This is the receiving half of a small air ejector. It catches a jet from a 0.7 mm throat fed at 5 to 7 bar, entrains air from the space around it, and delivers the mixture at its outlet. The aim is -80 kPa with the suction side sealed.

Measure from the outlet end. The part lies in a body bore that is 9 mm wide up to 5 mm, widens to 10 mm by 7 mm, and stays 10 mm beyond. The suction air arrives in the 10 mm length. Exhaust must not leak back into it.

The nozzle's shoulder rests on the part's far end at 30 mm. From there its 5.03 mm spigot reaches back 10 mm, and its last 4.5 mm taper to a 2 mm tip. The two are pressed together for good and must stay in line. 300 a year.

Jet and throat must share an axis, so I turn the part from C360 brass. The nozzle's socket is 5.015 mm wide, within 0.005 either way, and 10 mm deep, which gives a 0.015 mm press on the spigot. A plain 5.00 mm socket would press by 0.03 mm, too tight for the 1.25 mm wall round it: the stress at the socket's surface would come to about 440 MPa, where half-hard C360 yields near 310, and brass left so strained can crack in time. With half the press the stress is about 220 MPa.

Beyond the tip comes a 1.7 mm mixing throat. An 8 degree cone then opens to 3.6 mm at the outlet over 13.6 mm, to slow the flow and recover pressure. The cone is bored as far as the bar reaches and drilled in fine steps beyond.

Suction air enters through a 3 mm cross hole at 22 mm, beside the nozzle's tapered tip. It passes through both walls, giving 14 mm² against the throat's 2.3 mm². The neck is 7.5 mm across, so air has 1.25 mm all round in the 10 mm bore.

Near the outlet an 8.94 mm land fits the 9 mm bore. Its groove leaves 1.2 mm for an O-ring of 1.5 mm cord, which keeps the exhaust out of the vacuum.

The part in build123d (millimetres):

```python
"""Diffuser."""

import math
from build123d import *

UP = (Align.CENTER, Align.CENTER, Align.MIN)
LEAD_IN = 0.5
FRONT_BORE_D = 9
GROOVE_W = 2.2
EJECTOR_PLAY = 0.06
EJECTOR_GROOVE_DEPTH = 1.2
DIFFUSER_L, DIFFUSER_NECK_D, DIFFUSER_LAND, DIFFUSER_GROOVE = 30, 7.5, 5.5, 1.6
MIXER_D, OUTLET_D, DIFFUSER_ANGLE, SUCTION_D, SUCTION_Z, SOCKET_D, SOCKET_DEPTH = 1.7, 3.6, 8, 3, 22, 5.015, 10  # socket: 0.015 press on the 5.03 spigot


def slope(degrees):
    return math.tan(math.radians(degrees))


DIFFUSER_CONE = (OUTLET_D - MIXER_D) / 2 / slope(DIFFUSER_ANGLE / 2)


def half_section(points, plane=Plane.XZ):
    """The sketch of a turned shape, from its (radius, height) corners."""
    with BuildSketch(plane) as section:
        Polygon(*points, align=None)
    return section.sketch


def drilled_hole(d, depth, angle=118):
    """A drilled hole with its point, from z = 0 downward."""
    with BuildPart() as hole:
        revolve(half_section([(0, 0), (d / 2, 0), (d / 2, -depth), (0, -depth - d / 2 / slope(angle / 2))]), Axis.Z)
    return hole.part


def ring_groove(bore, z):
    """The corners of an O-ring groove that seals in this bore, from z upward."""
    r, floor = (bore - EJECTOR_PLAY) / 2, bore / 2 - EJECTOR_GROOVE_DEPTH
    return [(r, z), (floor, z), (floor, z + GROOVE_W), (r, z + GROOVE_W)]


r, neck = (FRONT_BORE_D - EJECTOR_PLAY) / 2, DIFFUSER_NECK_D / 2
with BuildPart() as diffuser:
    revolve(half_section([(0, 0), (r - LEAD_IN, 0), (r, LEAD_IN), *ring_groove(FRONT_BORE_D, DIFFUSER_GROOVE), (r, DIFFUSER_LAND),
                          (neck, DIFFUSER_LAND + r - neck), (neck, DIFFUSER_L), (0, DIFFUSER_L)]), Axis.Z)
    Hole(MIXER_D / 2)
    Cone(OUTLET_D / 2, MIXER_D / 2, DIFFUSER_CONE, align=UP, mode=Mode.SUBTRACT)
    add(Pos(0, 0, DIFFUSER_L) * drilled_hole(SOCKET_D, SOCKET_DEPTH), mode=Mode.SUBTRACT)
    with Locations((0, 0, DIFFUSER_L)):
        CounterSinkHole(SOCKET_D / 2, SOCKET_D / 2 + 0.3, 1, 90)
    with Locations(Plane.YZ.shift_origin((0, 0, SUCTION_Z))):
        Hole(SUCTION_D / 2)

result = diffuser.part
```
